On a kettle's spout this lever carries the whistle and swings it clear by 58°; positions run from its 2.9 mm pivot pin. The 27 mm mouth is centred 26.4 mm ahead and 31.7 mm below and faces 40° upward, and on it must lie flat, even with the pin 1.2 mm out of place, a metal whistle with a 30 mm flange, 0.4 mm thick, and a 17 mm body 10.8 mm high, which is swelled to about 19 mm between 4 and 6.8 mm up once fitted. A nose of 2 mm radius, centred 0.5 mm ahead and 10 mm above, pushes rearward to open it against a spring of 8.1 mm bore (22 N·mm shut, 64 open) that fills one half of the handle's 12.6 mm slot, where a sill lies 5 mm below the pin; expect steam, and 100,000 pieces a year.

Steam and a steady spring load call for phenolic, moulded and painted. A ring, 39 mm across at its widest, holds the whistle, and an arm 11 mm wide joins it to the hub.

A pin 1.2 mm out of place at 41 mm tilts the ring by 1.7°. So the whistle's flange isn't held flat: it lies under two pips, 0.5 mm high, on a line parallel to the pin, and can rock 1.8° each way. The bore flares above a narrow land, which keeps the swelled whistle captive. A skirt hangs 2 mm over the mouth, about 2.4 mm clear of it.

The hub is split in two halves. One carries the heel, whose face stands 0.5 mm off the nose, so that the whistle seats fully. The other is a 7.3 mm arbor for the spring; wound to the end, the coil's bore closes to about 7.8 mm. Pushed open by hand, the heel's back lands on the sill at 65°, which spares the spring.

The part in build123d (millimetres):

```python
"""Cap."""

from math import cos, radians, sin, tan
from build123d import *

SHOULDER_Z = 35
SPOUT_ANGLE = 40
SPOUT_REACH = 135
WHISTLE_T = 0.4
WHISTLE_R = 15
DOME_R = 8.5
DOME_WALL = 6.8
BEAD_OUT, BEAD_FROM = 1.1, 4  # the whistle's body is swelled from inside, above the ring's land
RING_R, RING_TOP_R, RING_SKIRT, RING_BROW, RING_TOP, RING_ROUND, RING_LIP, RING_UNDER = 20, 15.5, 1.8, 7.5, 11.5, 2, 0.8, 1  # top and underside are cones
RING_PLAY, SKIRT_R = 0.3, 16
PIP_H = 0.5
PIP_R = 2.5
PIP_Y = 11.5
DRAFT, CORE_DRAFT = 1, 0.6
CAP_PIN = (-77, 0, 153.5)
PIVOT_HOLE = 3.1
LEVER_W = 12
CAP_SWING = 65
LEVER_ROUND = 1.5
LEVER_EDGE = 1.2
ARM_TOP, ARM_UNDER, ARM_W, ARM_BLEND = [(-21.5, -19), (-15, -11), (-3, -1)], [(-16, -21), (-11.5, -15.5), (0, -4.5)], 11, 2
HUB_R, HEEL_FACE, HEEL_BACK, HEEL_H, HEEL_ROUND, HEEL_STOP = 5, 2, 4.6, 11, 1, 8.5  # the heel stands 0.5 off the trigger's nose, so that the cap seats
GUSSET = [(-4.2, 2), (-8.5, -5.3), (-4.5, -8.2), (2.3, -4.2)]  # from the hub to the arm
WIRE_D = 0.9
COIL_R = 4.5
ARBOR_D = 7.3
SPOUT_AT = Pos(0, 0, SHOULDER_Z) * Rot(0, SPOUT_ANGLE - 90, 0) * Pos(0, 0, SPOUT_REACH)
RING_AT = Pos(CAP_PIN).inverse() * SPOUT_AT


def way(angle, length=1):
    return Vector(length * cos(radians(angle)), length * sin(radians(angle)))


def drafted(outline, width, edge):
    """A plate about the XZ plane, drafted to both sides, with rounded edges."""
    with BuildPart() as plate:
        extrude(outline, amount=width / 2, taper=DRAFT)
        fillet(plate.edges().group_by(Axis.Z)[-1], edge)
        mirror(about=Plane.XY)
    return Rot(90, 0, 0) * plate.part


def ring_bore(reach=2):
    """The room for the whistle, in the spout's frame: a skirt over the mouth, a ledge with two pips, a land and a flare for the bead."""
    ledge, r, low, high = WHISTLE_T + PIP_H, DOME_R + RING_PLAY, -RING_SKIRT - reach, RING_TOP + reach
    mouth = r + BEAD_OUT + (RING_TOP - DOME_WALL) * tan(radians(DRAFT))
    with BuildPart() as room:
        with BuildSketch(Plane.XZ):
            Polygon((0, low), (SKIRT_R, low), (SKIRT_R, -RING_SKIRT), (WHISTLE_R + 2 * RING_PLAY, ledge), (r + WHISTLE_T, ledge), (r, ledge + WHISTLE_T),
                    (r, BEAD_FROM), (r + BEAD_OUT, DOME_WALL), (mouth, RING_TOP), (mouth, high), (0, high), align=None)
        revolve(axis=Axis.Z)
        with Locations(*((0, y, WHISTLE_T + PIP_R) for y in (-PIP_Y, PIP_Y))):
            Sphere(PIP_R, mode=Mode.SUBTRACT)
    return room.part


def cap_form():
    """The cap before its bore is cored."""
    with BuildPart(mode=Mode.PRIVATE) as ring:
        with BuildSketch(Plane.XZ) as profile:
            brow = (RING_TOP_R, RING_BROW)
            Polygon((0, -RING_SKIRT - RING_UNDER), (RING_R, -RING_SKIRT), brow, (0, RING_TOP), align=None)
            fillet(profile.vertices().sort_by_distance(brow)[0], RING_ROUND)
            fillet(profile.vertices().sort_by(Axis.X)[-1], RING_LIP)
        revolve(axis=Axis.Z)
    with BuildSketch() as arm:
        with BuildLine():
            ThreePointArc(*ARM_UNDER)
            Line(ARM_UNDER[2], ARM_TOP[2])
            ThreePointArc(*ARM_TOP[::-1])
            Line(ARM_TOP[0], ARM_UNDER[0])
        make_face()
        fillet(arm.vertices(), LEVER_ROUND)
    with BuildPart() as cap:
        add(drafted(arm.sketch, ARM_W, LEVER_EDGE))
        add(RING_AT * Rot(0, 0, 180) * ring.part)
        fillet(cap.edges(Select.NEW), ARM_BLEND)
        # The far half of the root is cut back to a ledge for the spring's leg.
        with BuildSketch(Plane.XZ):
            with Locations((0, -COIL_R - WIRE_D / 2)):
                Rectangle(30, 15, align=(Align.CENTER, Align.MIN))
        extrude(amount=-LEVER_W, taper=-DRAFT, mode=Mode.SUBTRACT)
        with BuildSketch(Plane.XZ) as hub:
            back = way(CAP_SWING - 90, COIL_R + WIRE_D / 2)  # the heel's back lands on the handle's sill
            Polygon((HEEL_FACE, 0), back, back + way(CAP_SWING, HEEL_STOP), (HEEL_BACK, HEEL_H), (HEEL_FACE, HEEL_H), align=None)
            fillet(hub.vertices().group_by(Axis.Y)[-1], HEEL_ROUND)
            Polygon(*GUSSET, align=None)
            Circle(HUB_R)
        extrude(amount=LEVER_W / 2, taper=DRAFT)
        with BuildSketch(Plane.XZ):
            Circle(ARBOR_D / 2)
        extrude(amount=-LEVER_W / 2, taper=DRAFT)
        with BuildSketch(Plane.XZ):
            Circle(PIVOT_HOLE / 2)
        extrude(amount=LEVER_W, both=True, taper=-CORE_DRAFT, mode=Mode.SUBTRACT)
    return cap.part


with BuildPart() as cap:
    add(cap_form())
    add(RING_AT * ring_bore(), mode=Mode.SUBTRACT)

result = cap.part
```
